Grease for a ball nut arrives through the carriage to which the nut is screwed. This part leads it round the corner into the nut's flange.
- The flange is 10 thick and lies on the carriage's end face. Its flat edge, 41.5 wide, has an M6 oil hole, 6 deep, 5 from the carriage face.
- The grease leaves the carriage face 5 out from that flat, straight beside the oil hole, inside an O-ring of 4 × 2 in its own seat.
- A bought hollow screw, M6 × 15 with an 8 mm hexagon and a sealing coat, holds the part. Its cross hole lies 5 under the head.
- Up to 14 mm is free in front of the carriage face.
- It must seal against a hand grease gun, and it travels with the carriage.
- 300 a year.

Two drilled ways that meet are all this needs, so it is a piece of square 6061 bar, sawn 12 long and drilled in a jig.

The 15 mm screw should enter the 6 mm thread by 5, which makes the block 10 deep under its head. The other side of the bar is 10 as well, flush with the flange, and puts the screw's hole in the middle, 5 from the carriage face.

That hole is 6.6 through. It leaves 0.3 mm all round the M6 shank, so grease reaches the cross hole however the screw ends up turned. A 3 mm hole runs from the carriage side into it, 5 out from the flat, over the middle of the O-ring. The 12 × 10 face covers the ring's 8 mm outside with at least 1 mm to spare.

The 6.6 hole ends on the flange's flat, metal on metal, and the screw's coat does not close that joint, so between bare faces a grease gun would press grease out there. Both faces that the screw clamps, at the flat and under the head, therefore get a thin coat of anaerobic flange sealant round the hole. The screw's zinc plating and the block's aluminium start its cure poorly, so the faces are first degreased and wiped with its activator. The land is at least 1.7 mm wide at the flat, but only 0.7 mm under the sides of the 8 mm hexagon, so there above all the coat must go round without a gap. It must cure before the first greasing.

CAD program (CadQuery, mm):

```python
"""Banjo."""

import cadquery as cq

CLEAR = {3: 3.4, 4: 4.5, 5: 5.5, 6: 6.6, 8: 9, 10: 11}  # ISO 273 medium

NUT_FLANGE = (62, 46, 10)
OIL_HOLE = (6, 6)
BANJO = (12, 10, NUT_FLANGE[2])
GREASE_PORT = 3


def banjo_holes(body):
    """For the hollow screw, with room for the grease round it, and from there to the carriage. Flange sealant closes the first at both ends."""
    return (
        body.faces(">Y").workplane(centerOption="CenterOfMass").hole(CLEAR[OIL_HOLE[0]])
        .faces("<Z").workplane(centerOption="CenterOfMass").hole(GREASE_PORT, BANJO[2] / 2)
    )


banjo = cq.Workplane("XY").box(*BANJO, centered=(True, False, False))

result = banjo_holes(banjo)
```
